When our turntable is lowered into its pit by crane, nobody can reach under it to steer. Two of these stand on the pivot's yoke and lead the frame home, each through a 60 mm hole in the frame's bottom plate.

The pit wall lets the hanging table, about 1.3 t, wander 20 mm to any side. The part must catch it from there. For the last 90 mm of travel it must hold the frame within 2 mm, because cables and switches then pass close by.

Take the yoke's top face as datum. While the table comes down, the yoke is parked 4 mm below its working height. In work the frame's plate rests on that face, and the deck's underside is 155 mm above it. The yoke is 20 mm thick and open from below. The pit is damp, and the part is used only at repairs. We need 100 a year.

A round post with a cone on top catches from every side, so it is turned from C45 bar, and blackened and oiled against damp. Blackening alone hardly stops rust, so the post is oiled again at each repair.

The shank is 57 mm, which leaves 1.5 mm all round in the 60 mm hole. The nose tapers to 8 mm at the tip, so it enters the hole from (60 - 8) / 2 = 26 mm aside, more than the 20 that the table can wander. The cone is 45 mm high, steep enough for the hanging load to slide down rather than sit on it.

Below it the shank runs straight for 100 mm. With the yoke parked 4 mm low, that guides the last 96 mm. The whole length of 145 mm ends 10 mm under the deck.

The foot is flat and has a blind M16 thread, so one bolt from under the yoke holds it and nothing stands out beside the shank to foul the frame.

CAD program (build123d, mm):

```python
"""Guide horn."""

from math import hypot
from build123d import *

HORN_D = 57
HORN_L = 145
HORN_NOSE = 45
HORN_TIP_D = 8
DOWN = (Align.CENTER, Align.CENTER, Align.MAX)
CUT = Mode.SUBTRACT


def chamfered(steps):
    """The points (diameter, z) of a turned outline whose steps are (diameter, z) or (diameter, z, chamfer)."""
    points = []
    for k, (d, z, *size) in enumerate(steps):
        if not size:
            points.append((d, z))
            continue
        for other in (steps[k - 1], steps[(k + 1) % len(steps)]):
            share = size[0] / hypot((other[0] - d) / 2, other[1] - z)
            points.append((d + (other[0] - d) * share, z + (other[1] - z) * share))
    return points


def half_section(outside, bore=None):
    """The sketch of a turned piece; outside and bore both run upward."""
    bore = bore or [(0, outside[0][1]), (0, outside[-1][1])]
    with BuildSketch(Plane.XZ) as section:
        Polygon(*[(d / 2, z) for d, z in chamfered(outside + bore[::-1])], align=None)
    return section.sketch


def tapped_hole(size, core, thread, depth):
    """A blind tapped hole that runs down from z = 0."""
    with BuildPart(mode=Mode.PRIVATE) as hole:
        Cylinder(size / 2, thread, align=DOWN)
        Cylinder(core / 2, depth, align=DOWN)
    return hole.part


HORN_OUTSIDE = [(HORN_D, 0, 1), (HORN_D, HORN_L - HORN_NOSE), (HORN_TIP_D, HORN_L)]
M16_THREAD, M16_DRILL = 30, 36

hole = tapped_hole(16, 14, M16_THREAD, M16_DRILL)
with BuildPart() as horn:
    revolve(half_section(HORN_OUTSIDE), Axis.Z)
    with Locations(Rot(180, 0, 0)):
        add(hole, mode=CUT)

result = horn.part
```
